- The piece joins a welding positioner's faceplate to its driven gear, and carries the welding current between them.
- Datum: the gear's top face, on the table's axis.
- From below: a 60 mm pilot rises 17 mm. Six M10 × 45 screws on a 92 mm circle must pass 12 mm of gear and enter a threaded flange 15 mm thick. A 10 mm dowel on that circle, midway between two screws, stands 13 mm high.
- A 40 mm shaft runs up the middle to the faceplate.
- A fixed cover with a 126 mm hole surrounds the hub, up to 7 mm high.
- Faceplate: underside at 60 mm. Six M12 × 30 countersunk screws on a 168 mm circle, in line with the gaps between the M10 screws; 15 mm of each enters the hub.
- Load: 2,943 N, its centre up to 275 mm above the datum and 150 mm off the axis, with the table tilted anywhere from level to 135°; torque 441 N m; 250 A.
- 40 a year.

Stiffness and contact matter here more than strength. The load bends the hub most at about 61° of tilt, where its lever is √(275² + 150²) = 313 mm. That gives 2,943 × 0.313 = 921 N m, which a 120 mm neck carries at only a few MPa. S355 bar is ample. It is turned, then copper-plated so that both end faces conduct.

The neck passes the cover with 3 mm all round. Above it, a 200 mm flange backs the faceplate. It is 16 mm thick, which gives the M12 screws their full 15 mm of thread.

The M10 screws sit in 18 mm counterbores, 40 mm deep, which leaves 20 mm under the heads. With 12 mm of gear, 13 mm of each screw reaches the flange's thread.

The 60 mm bore centres the hub. The dowel's slot is radial, 12 × 10 mm, and 15 mm deep, so the dowel never bottoms.

The model, in OpenSCAD:

```openscad
// Hub. Centred by its bore on the pilot, and clocked by the dowel in a blind radial slot.

$fn = 96;
eps = 0.01;

CLEAR_M10 = 11;
LEAD = 1;  // lead-in chamfer of seats and bores
DOWEL_D = 10;
DOWEL_SLOT_L = 12;
SLOTS = 6;
TABLE_PCD = 168;
HUB_D = 200;
HUB_H = 60;
HUB_FLANGE_T = 16;
HUB_NECK_D = 120;
HUB_SEAT = 20;
HUB_PCD = 92;
HUB_COUNTERBORE_D = 18;
PILOT_D = 60;
HUB_DOWEL_ANGLE = 30;
HUB_SLOT_DEPTH = 15;

module bolt_circle(pcd, count, start = 0) {
    for (k = [0 : count - 1])
        rotate([0, 0, start + k * 360 / count])
            translate([pcd / 2, 0, 0])
                children();
}

module half_section() {
    bore = PILOT_D / 2;
    neck = HUB_NECK_D / 2;
    rim = HUB_D / 2;
    flange = HUB_H - HUB_FLANGE_T;

    polygon([
        [bore, LEAD], [bore + LEAD, 0],
        [neck - LEAD, 0], [neck, LEAD],
        [neck, flange - 4], [neck + 4, flange],
        [rim - LEAD, flange], [rim, flange + LEAD],
        [rim, HUB_H - LEAD], [rim - LEAD, HUB_H],
        [bore + LEAD, HUB_H], [bore, HUB_H - LEAD]
    ]);
}

module counterbore_hole() {
    translate([0, 0, -eps])
        cylinder(d = CLEAR_M10, h = HUB_H + 2 * eps);
    translate([0, 0, HUB_SEAT])
        cylinder(d = HUB_COUNTERBORE_D, h = HUB_H - HUB_SEAT + eps);
}

module dowel_slot() {
    travel = (DOWEL_SLOT_L - DOWEL_D) / 2;

    translate([0, 0, -eps])
        linear_extrude(height = HUB_SLOT_DEPTH + eps)
            hull()
                for (x = [-travel, travel])
                    translate([x, 0])
                        circle(d = DOWEL_D);
}

difference() {
    rotate_extrude($fn = 192)
        half_section();

    bolt_circle(HUB_PCD, 6)
        counterbore_hole();

    rotate([0, 0, HUB_DOWEL_ANGLE])
        translate([HUB_PCD / 2, 0, 0])
            dowel_slot();

    bolt_circle(TABLE_PCD, SLOTS, 180 / SLOTS)  // M12
        translate([0, 0, -eps])
            cylinder(d = 12, h = HUB_H + 2 * eps);
}
```
